A wooden grip turns freely on the 12.7 mm steel rod of a hand crank, which comes out of a bend of 19 mm centreline radius and runs straight from s = 0 outward. The grip's inner face, 35 mm across, lies at s = -4, over the end of the bend, and has a recess 20.5 in diameter and 15 deep round the rod. Some part must be fixed to the rod, which may be cross-drilled, to stop the grip moving inboard and to carry this end of it under a hand force of 30 N; the crank is used indoors with greasy hands, and 400 are built a year.

The grip rubs on this part, so it is acetal, which runs dry against wood and is quickly turned from bar. A 20 mm hub enters the grip's recess with 0.5 of running clearance. A flange 32 across and 1.5 thick stops the grip, and stays inside the grip's 35 mm face, where the hand doesn't feel it.

The hub reaches back over the end of the bend, where a plain bore would jam. The 13 mm bore is therefore opened to 16 for the first 6 mm. At that depth the rod's centreline has moved aside by only 1 mm, but the rod also leans by 18°, so its side towards the bend's centre stands 19 - √(12.65² - 6²) = 7.86 from the hub's axis. In the mouth's 8 mm radius that leaves 0.14, which is less than a bend can be relied on to keep. The mouth's edge as drawn is sharp; it must get a 1 mm x 45° chamfer before the part is made, which brings the least gap to 0.6.

The fixing sits beyond the bend: a 3 mm cross hole, 11.5 from the flange's face, which is 5.5 along the straight. An 18 mm spring pin in it ends 1 mm below the hub's surface on each side, so the grip doesn't ride on it.

The part in FreeCAD (millimetres):

```python
"""Grip collar. It is pinned to the straight of the rod; its mouth clears the bend.

Z = 0 is the flange's inboard face, at s = -6; Z runs outward along the rod.
"""

import FreeCAD as App
import Part
from FreeCAD import Vector

COLLAR_PIN = (3, 18)
COLLAR_D = 32
COLLAR_T = 1.5
COLLAR_HUB_D, COLLAR_L, COLLAR_BORE, COLLAR_MOUTH_D, COLLAR_MOUTH_L, COLLAR_PIN_AT = 20, 16, 13, 16, 6, 11.5

pin_hole = Part.makeCylinder(
    COLLAR_PIN[0] / 2, COLLAR_D, Vector(0, -COLLAR_D / 2, COLLAR_PIN_AT), Vector(0, 1, 0)
)

flange = Part.makeCylinder(COLLAR_D / 2, COLLAR_T)
hub = Part.makeCylinder(COLLAR_HUB_D / 2, COLLAR_L - COLLAR_T, Vector(0, 0, COLLAR_T))
bore = Part.makeCylinder(COLLAR_BORE / 2, COLLAR_L)
mouth = Part.makeCylinder(COLLAR_MOUTH_D / 2, COLLAR_MOUTH_L)

collar = flange.fuse(hub).cut(bore).cut(mouth).cut(pin_hole).removeSplitter()

result = collar
Part.show(result)
```
